- A soft foot for a drone's landing skid, on grass, gravel and car floors.
- It sits on a tube of 12 mm outside diameter. From the tube's end there are 138 mm before the leg's joint begins.
- A ring of 20 mm diameter, 1.5 mm thick, is bonded on the tube at either end of the foot.
- The joint reaches 8.5 mm below the tube's axis and must stay off flat ground.
- Load: 29 N at rest; up to 171 N when the aircraft lands on this foot and its opposite number alone.
- It must not creep round or along the tube.
- 400 a year.

Foam rubber, moulded in two halves round a core pin, gives a light cushion with a true bore.

The outside is 24 mm, so the ground lies 12 mm under the tube's axis. That keeps the joint 3.5 mm clear, and the foam can give 2 mm before the 20 mm rings touch. The bore is 11.7 mm, 0.3 mm under the tube, so it grips by its own stretch. A length of 97 mm spreads the landing load and, with both rings, takes up 100 mm of the 138 available.

Six round grooves, 1.8 mm deep, divide the surface into seven lands, which bite into grass and yield more easily than a plain sleeve. At least 4.3 mm of foam remains under each groove. The end corners have a 2 mm radius.

CAD program (CadQuery, mm):

```python
"""Skid sleeve."""

import cadquery as cq

SKID_D = 12
SLEEVE_L, SLEEVE_OD, SLEEVE_RIBS, SLEEVE_GROOVE, SLEEVE_GRIP = 97, 24, 7, (4, 1.8), 0.3

width, depth = SLEEVE_GROOVE
groove_x = SLEEVE_OD / 2 - depth + width

grooves = (
    cq.Workplane("XZ")
    .center(groove_x, SLEEVE_L / 2)
    .rarray(1, SLEEVE_L / SLEEVE_RIBS, 1, SLEEVE_RIBS - 1)
    .circle(width)
    .revolve(360, (-groove_x, 0), (-groove_x, 1))
)

sleeve = (
    cq.Workplane("XY")
    .circle(SLEEVE_OD / 2)
    .circle((SKID_D - SLEEVE_GRIP) / 2)
    .extrude(SLEEVE_L)
    .faces("|Z")
    .edges(cq.selectors.RadiusNthSelector(-1))
    .fillet(2)
    .cut(grooves)
)

result = sleeve
```
